A floor jack's rear casters stand outside its frame, and this piece carries one of them from the side plate. The swivel axis is vertical, 46 mm out from the plate's outer face; a thrust bearing 47 mm across bears upward against the piece 87 mm above the floor, and an M12 stem passes through to a nut on top. The wheel pushes up with 6.5 kN, at a point that can swing 16 mm further out than the axis. Below, the caster's fork sweeps a 31 mm radius up to 69 mm above the floor, and its wheel a 45 mm radius up to 55 mm. The floor is wet and salty, and 40,000 are needed a year.

The load acts up to 62 mm from the plate, so the root sees 6.5 × 62 = 403 N m. A flat 4 mm plate 100 mm wide would be stressed to about 1,500 MPa. The same sheet with a skirt 34 mm deep at the root comes to about 167 MPa, well inside S355.

At 40,000 a year I blank it and draw it over a punch, then trim and pierce it. Drawing asks for round corners: 30 mm in plan and 9 mm inside the top edge. The side towards the plate stays open and is welded there.

The skirt tapers to 21 mm at the nose, where the moment is small. At its deepest it ends 57 mm above the floor, 2 mm over the turning wheel. In plan the bracket narrows from 100 to 78 mm. The stem's hole is 12.2 mm. Powder coat keeps off the salt.

The model, in CadQuery:

```python
"""Caster bracket. The origin is on the swivel axis at the top face, 91 mm above the floor; z runs up, y away from the side plate."""

from math import hypot
import cadquery as cq

INSIDE, PLATE_T = 86, 8
OUTSIDE = INSIDE + PLATE_T
CASTER_Y = OUTSIDE + 46
BRACKET_T = 4
BRACKET_R = 9
BRACKET_ROOT, BRACKET_NOSE, BRACKET_REACH, BRACKET_CORNER = 50, 39, 36, 30
SKIRT_ROOT, SKIRT_NOSE, SWIVEL_HOLE = 34, 21, 12.2


def bracket_form(inset):
    """The drawn shape of the caster bracket, outside (0) or inside (its thickness)."""
    back, lean = OUTSIDE - CASTER_Y, (BRACKET_ROOT - BRACKET_NOSE) / (BRACKET_REACH + CASTER_Y - OUTSIDE)
    wide, nose = BRACKET_ROOT + 30 * lean - inset * hypot(1, lean), BRACKET_NOSE + inset * (lean - hypot(1, lean))
    reach = BRACKET_REACH - inset
    return (
        cq.Workplane("XY")
        .workplane(offset=-inset)
        .polyline([(-wide, back - 30), (wide, back - 30), (nose, reach), (-nose, reach)])
        .close()
        .extrude(-2 * SKIRT_ROOT)
        .edges("|Z and >Y")
        .fillet(BRACKET_CORNER - inset)
        .faces(">Z")
        .edges("not <Y")
        .fillet(BRACKET_R + BRACKET_T - inset)
    )


root = OUTSIDE - CASTER_Y
side = (
    cq.Workplane("YZ")
    .polyline([(root, 1), (root, -SKIRT_ROOT), (BRACKET_REACH + 1, -SKIRT_NOSE), (BRACKET_REACH + 1, 1)])
    .close()
    .extrude(2 * BRACKET_ROOT, both=True)
)
swivel_hole = cq.Workplane("XY").circle(SWIVEL_HOLE / 2).extrude(-SKIRT_ROOT)

result = bracket_form(0).cut(bracket_form(BRACKET_T)).intersect(side).cut(swivel_hole)
```
